- Joins a wheel swivel to two linear guides, so that the wheel unit can float across a rail cart. 100 a year.
- Datum: swivel axis; x is the float's direction.
- Above: two guide carriages centred at y = ±105 mm, each with four M6 threads, 8 mm deep, on 50 × 35 mm (x × y). M6 × 20 screws with 1.6 mm washers enter from below.
- Below: a swivel housing of 125 mm diameter with a 72 mm spigot 4 mm high, and four M10 threads on a 100 mm circle, on the diagonals. Its centre bolt stands 7.5 mm above the housing's top face.
- Nothing may project above the upper face.
- Fixed stops have their faces at x = ±120 mm; the float must be ±35 mm.
- Carries 7.5 kN upward from the wheel.

The stops fix the width: 120 − 35 = 85 mm each way, so the plate is 170 mm wide and its own edges do the stopping. It is 270 mm long, which leaves 12.5 mm beyond the last row of M6 screws.

I take 12 mm S235. The centre bolt's 7.5 mm head then stays inside the bore, and an M6 × 20 screw reaches 20 − 12 − 1.6 = 6.4 mm into its thread without bottoming.

The wheel's load enters at the M10 screws, 35 mm from the middle, and leaves at the carriages. The plate bends with 3,750 × 70 = 263,000 N mm. Beside the 72 mm hole, 98 mm of width remains, with a modulus of 98 × 12²/6 = 2,352 mm³, so the stress is 112 MPa.

The outline is laser-cut. The 72 mm hole is bored, because it locates the swivel, and the M10 holes are countersunk so that the heads lie flush.

The part in CadQuery (millimetres):

```python
"""Slide plate."""

import math
import cadquery as cq

MOUNT_W = 170
MOUNT_T = 12
GUIDE_SPAN = 210
BLOCK_HOLES = (50, 35)
SLIDE_L = 270
HOUSING_PILOT = 72
HOUSING_PCD = 100
CLEAR = {3: 3.4, 4: 4.5, 5: 5.5, 6: 6.6, 8: 9, 10: 11, 12: 13.5, 16: 17.5}
SINK_D = 22.4


def corners(w, h, x=0, y=0):
    return [(x + i * w / 2, y + j * h / 2) for i in (-1, 1) for j in (-1, 1)]


def bolt_circle(pcd):
    """Four holes on the diagonals."""
    return corners(pcd / math.sqrt(2), pcd / math.sqrt(2))


SLIDE_HOLES = [p for s in (-1, 1) for p in corners(*BLOCK_HOLES, 0, s * GUIDE_SPAN / 2)]


def make_slide_plate():
    return (
        cq.Workplane("XY")
        .box(MOUNT_W, SLIDE_L, MOUNT_T, centered=(True, True, False))
        .edges("|Z")
        .fillet(10)
        .faces(">Z")
        .workplane(origin=(0, 0, MOUNT_T))
        .hole(HOUSING_PILOT)
        .pushPoints(bolt_circle(HOUSING_PCD))
        .cskHole(CLEAR[10], SINK_D, 90)
        .pushPoints(SLIDE_HOLES)
        .hole(CLEAR[6])
    )


result = make_slide_plate()
```
